Light from 365 nm lamps reaches a 300 mm wafer on dicing tape from below, through this pane. It separates the lamp room from the nitrogen under the tape.
- Seat: a 314.4 mm bore in an aluminium plate. A silicone ring of 1.5 mm cord lies round the middle of the pane's rim and is to be squeezed by 0.3 mm.
- Above and below: sponge gaskets, with 3 mm left between them when clamped. The openings are 301 mm above and 303 mm below.
- Assembly: the pane lies on the lower gasket. The ring is slipped on from above, then the plate is pressed down over it.
- Load: its own weight, up to 13 Pa of nitrogen from above, and the hand that wipes it, taken as 30 N; no wafer or frame touches it.
- It is wiped with isopropanol for years and must stay clear under the lamps.
- One per unit, 40 units a year.

Isopropanol would craze acrylic, and the pane must keep passing 365 nm, so it is quartz. The disc is cut from polished sheet, which leaves only the rim to grind.

The diameter follows from the ring: 1.5 mm cord squeezed by 0.3 fills 1.2 mm, and 314.4 - 2 x 1.2 = 312 mm. The disc then rests on a band 4.5 mm wide round the lower opening and never touches metal.

At 3 mm it fills the room between the gaskets. Its own weight, 65 Pa, and the nitrogen, 13 Pa, stress it by about 1.2 x 78 x (151.5/3)² = 0.24 MPa, which is very little for quartz. The wiping hand counts for more: 30 N in the middle, on a patch 40 mm across, adds 6 x 30/(4π x 3²) x (1 + 1.17 x ln(151.5/20)) = 5.4 MPa. That is about a ninth of the 50 MPa or so that polished quartz bears in tension, so 3 mm is enough.

The upper edge has a lead-in, 1 mm down the rim at 20 degrees, so that the ring slides on without being cut. Below it the rim stays straight past mid-height, where the ring sits. All edges are rounded by 0.2 mm, since a sharp glass edge chips and would nick the silicone.

The part in CadQuery (millimetres):

```python
"""Window."""

import math
import cadquery as cq

WINDOW_D = 312
WINDOW_T = 3
RING_LEAD, WINDOW_LEAD_ANGLE, WINDOW_ROUND = 1, 20, 0.2  # the window's ring is squeezed 0.3 and goes on over a lead-in so long, with rounded edges, ISO 3601-2
WINDOW_LEAD = RING_LEAD * math.tan(math.radians(WINDOW_LEAD_ANGLE))

window = (
    cq.Workplane("XZ")
    .polyline([
        (0, 0),
        (WINDOW_D / 2, 0),
        (WINDOW_D / 2, WINDOW_T - RING_LEAD),
        (WINDOW_D / 2 - WINDOW_LEAD, WINDOW_T),
        (0, WINDOW_T),
    ])
    .close()
    .revolve(360, (0, 0), (0, 1))
    .edges("%CIRCLE")
    .fillet(WINDOW_ROUND)
)

result = window
```
